This cover, 1,500 a year, closes the front oil space of a dry vacuum pump, with 15 mL of oil and at times vacuum inside, and carries a canned motor of up to 3.2 N m, its flange 22 mm from the end plate. Two shafts lie 70 mm apart; seen from outside, the left one has a 74 mm oil thrower at 7 to 8 mm from the plate and ends at 17 mm, and the right one runs on into the motor's can, which has a 44.8 mm spigot, a flat flange and only 0.5 mm round the magnet. From midway between the shafts, the plate has M6 threads at ±38, ±51.5 mm and ±86.5, 0 and 4 mm pin holes at 0, ±51.5, the motor's M6 screws lie at 71, ±36 and −24, ±49, and a G1/8 level plug at −51, −28.

The motor's can has 0.5 mm round a spinning magnet, so this cover has to be located and not just screwed on. Its 6.6 mm screw holes alone would let it shift 0.3 mm. Two 4 mm pins, pressed 7 mm deep, take over that job, and a 45 mm bore receives the can's spigot. The upper pin is a diamond pin with its lands to left and right, so that a small error in the 103 mm between the holes can't jam the pair.

It is gravity die-cast in A356, which keeps gas pores and tool cost low at 1,500 a year, and milled from both sides.

The oil space is 17 mm deep under a 5 mm floor. The left shaft would just touch that floor, so a 26 mm pocket is milled 2 mm deeper there.

The plate's screws are seated at 15 mm. Their 6 mm heads then end 1 mm below the motor's flange, which covers some of them. The motor's own threads are blind and lie outside the oil seal. Each joint face has an O-ring groove: one round both shafts, one round the can's bore.

The part in FreeCAD (millimetres):

```python
"""Bearing cover. Closes the front oil space and carries the motor; z runs away from the end plate, y points up."""

import math
import FreeCAD as App
import Part
from FreeCAD import Vector

DIE_DRAFT = 2
DIE_STOCK = 2
CAST_R = 3
SEAT_D, LEAD_IN = {6: 12, 8: 16}, 1  # seats under screw heads, and the chamfer on a bore
SPACING = 70
SHAFT_X = SPACING / 2
BODY_Z = 58
GROOVES = {2: (2.7, 1.5), 2.5: (3.3, 1.9), 3: (4, 2.3)}  # cord: width and depth
END_T = 34  # the end plate's thickness; GEAR_AT counts from the plate's far face
HUB_W = 9
NUT_W = 6
GEAR_AT = END_T + HUB_W
THREAD_END = NUT_W + 2
SUMP_R, SUMP_SEAL_R, SUMP_CORD, COVER_R = 39.5, 43, 2.5, 51.5
COVER_SCREWS = [*((x, z) for x in (-38, 38) for z in (-COVER_R, COVER_R)), (-SHAFT_X - COVER_R, 0), (SHAFT_X + COVER_R, 0)]
PIN_D = 4
PIN_IN = 7
COVER_DOWELS = [(0, z) for z in (-COVER_R, COVER_R)]  # they centre the motor's can on the magnet
COVER_SEAT_WAYS = [(0, z / COVER_R) if z else (x / abs(x), 0) for x, z in COVER_SCREWS]
FRONT_COVER_T = 22
FRONT_COVER_SEAT = 15
COVER_WALL = 5
SHAFT_END_ROOM, SHAFT_END_FLOOR = 26, GEAR_AT + THREAD_END + 2 - END_T  # milled 2 clear of the driven shaft's front end
FRONT_PLUG_X, OIL_PLUG_Z = -51, -28  # the front sump fills to its plug
MOTOR_TAP = (6, 14)
MOTOR_BOLTS = [(36, z) for z in (-36, 36)]
MOTOR_EARS = [(-59, z) for z in (-49, 49)]
CORE_BORE = 45
CAN_SEAL = 50
PIPE_D = 9.728
PIPE_PITCH = 0.907
X, Z = Vector(1, 0, 0), Vector(0, 0, 1)
PITCH = {3: 0.5, 4: 0.7, 5: 0.8, 6: 1, 8: 1.25, 10: 1.5, PIPE_D: PIPE_PITCH}
CLEAR = {3: 3.4, 4: 4.5, 5: 5.5, 6: 6.6, 8: 9}
DRILL_POINT = math.tan(math.radians(90 - 140 / 2))


def slope(degrees):
    return math.tan(math.radians(degrees))


def corner(before, point, after, radius):
    """Start, middle and end of the arc that rounds a corner."""
    a, b = (before - point).normalize(), (after - point).normalize()
    half = a.getAngle(b) / 2
    reach = radius / math.tan(half)
    return point + a * reach, point + (a + b).normalize() * (radius / math.sin(half) - radius), point + b * reach


def slot(a, b, r):
    """The outline at a distance r round the line from a to b."""
    along = (b - a).normalize() * r
    across = Z.cross(along)
    edges = [
        Part.LineSegment(a - across, b - across),
        Part.Arc(b - across, b + along, b + across),
        Part.LineSegment(b + across, a + across),
        Part.Arc(a + across, a - along, a - across),
    ]
    return Part.Face(Part.Wire([edge.toShape() for edge in edges]))


def seats(m, points, ways):
    """Seats for screw heads, each open toward an edge."""
    r = SEAT_D[m] / 2
    return [slot(Vector(*p, 0), Vector(*p, 0) + Vector(*way, 0) * (2 * r), r) for p, way in zip(points, ways)]


def oblong(r):
    """The outline at a distance r round both shafts."""
    return slot(Vector(-SHAFT_X, 0, 0), Vector(SHAFT_X, 0, 0), r)


def prism(face, start, end):
    """Extrudes a face along z."""
    return face.translated(Z * start).extrude(Z * (end - start))


def drafted(r, start, end, draft, nose=0):
    """An oblong from start to end, narrowing by the draft angle; nose rounds the far end's edges."""
    far = r - abs(end - start) * slope(draft)
    points = [Vector(0, 0, end), Vector(0, 0, start), Vector(r, 0, start), Vector(far, 0, end)]
    if nose:
        first, middle, last = corner(points[2], points[3], points[0], nose)
        sides = Part.makePolygon([last, *points[:3], first]).Edges
        section = Part.Face(Part.Wire([*sides, Part.Arc(first, middle, last).toShape()]))
    else:
        section = Part.Face(Part.makePolygon(points + points[:1]))

    pieces = []
    for x, angle in ((SHAFT_X, -90), (SHAFT_X, 0), (-SHAFT_X, 90), (-SHAFT_X, 180)):
        centre = Vector(x, 0, 0)
        quarter = section.rotated(Vector(0, 0, 0), Z, angle).translated(centre)
        pieces.append(quarter.revolve(centre, Z, 90))
    for angle in (-90, 90):
        side = section.rotated(Vector(0, 0, 0), Z, angle).translated(X * -SHAFT_X)
        pieces.append(side.extrude(X * SPACING))
    return pieces[0].multiFuse(pieces[1:]).removeSplitter()


def turned(profile, point, way):
    """Revolves a half section of (radius, depth) about the line from point along way."""
    points = [point + X * r + way * z for r, z in profile]
    return Part.Face(Part.makePolygon(points + points[:1])).revolve(point, way, 360)


def tap_drill(m):
    return round(m - PITCH[m], 1)


def tap(m, depth, points, way):
    """Blind tapped holes: the thread at its major diameter, the core hole three pitches deeper."""
    core, floor = tap_drill(m) / 2, depth + 3 * PITCH[m]
    profile = [(0, 0), (m / 2, 0), (m / 2, depth), (core, depth), (core, floor), (0, floor + core * DRILL_POINT)]
    return [turned(profile, p, way) for p in points]


def ream(d, depth, points, way):
    """Blind reamed holes; the drill goes a little deeper."""
    pilot, floor = d / 2 - 0.1, depth + 0.6
    profile = [(0, 0), (d / 2, 0), (d / 2, depth), (pilot, depth), (pilot, floor), (0, floor + pilot * DRILL_POINT)]
    return [turned(profile, p, way) for p in points]


def lead_in(d, point, way, long=LEAD_IN):
    return turned([(0, 0), (d / 2 + long * slope(30), 0), (d / 2, long), (0, long)], point, way)


def oblong_groove(r, cord):
    """Groove round both shafts, in the face at 0."""
    wide, deep = GROOVES[cord]
    return prism(oblong(r + wide / 2), 0, deep).cut(prism(oblong(r - wide / 2), 0, deep))


def ring_groove(bore, point, way):
    """Face groove for an O-ring of that bore and a 2 mm cord; way points into the metal."""
    wide, deep = GROOVES[2]
    inner, outer = bore / 2 + 1 - wide / 2, bore / 2 + 1 + wide / 2
    return turned([(inner, 0), (outer, 0), (outer, deep), (inner, deep)], point, way)


MOTOR_FIXINGS = [(SHAFT_X + x, y) for x, y in MOTOR_BOLTS + MOTOR_EARS]


def bearing_cover_casting():
    casting = drafted(BODY_Z + 0.5, FRONT_COVER_T + DIE_STOCK, -DIE_STOCK, DIE_DRAFT)
    casting = casting.cut(drafted(SUMP_R, -DIE_STOCK, FRONT_COVER_T - COVER_WALL, DIE_DRAFT, nose=CAST_R))
    core_r, core_h = CORE_BORE / 2 - DIE_STOCK, COVER_WALL + DIE_STOCK
    core = Part.makeCone(core_r, core_r - core_h * slope(DIE_DRAFT), core_h, Vector(SHAFT_X, 0, FRONT_COVER_T - COVER_WALL))
    return casting.cut(core)


cover = bearing_cover_casting()
cover = cover.common(prism(oblong(BODY_Z + 1), 0, FRONT_COVER_T))
cover = cover.cut(oblong_groove(SUMP_SEAL_R, SUMP_CORD))
holes = [(CLEAR[6], x, y) for x, y in COVER_SCREWS] + [(CORE_BORE, SHAFT_X, 0), (PIPE_D, FRONT_PLUG_X, OIL_PLUG_Z)]
for d, x, y in holes:
    cover = cover.cut(Part.makeCylinder(d / 2, FRONT_COVER_T, Vector(x, y, 0)))
for seat in seats(6, COVER_SCREWS, COVER_SEAT_WAYS):
    cover = cover.cut(prism(seat, FRONT_COVER_SEAT, FRONT_COVER_T))
cover = cover.cut(Part.makeCylinder(SHAFT_END_ROOM / 2, SHAFT_END_FLOOR, Vector(-SHAFT_X, 0, 0)))
for hole in ream(PIN_D, PIN_IN, [Vector(x, y, 0) for x, y in COVER_DOWELS], Z):
    cover = cover.cut(hole)
motor_centre = Vector(SHAFT_X, 0, FRONT_COVER_T)
cover = cover.cut(lead_in(CORE_BORE, motor_centre, -Z))
cover = cover.cut(ring_groove(CAN_SEAL, motor_centre, -Z))
for hole in tap(*MOTOR_TAP, [Vector(x, y, FRONT_COVER_T) for x, y in MOTOR_FIXINGS], -Z):
    cover = cover.cut(hole)

result = cover.removeSplitter()
Part.show(result)
```
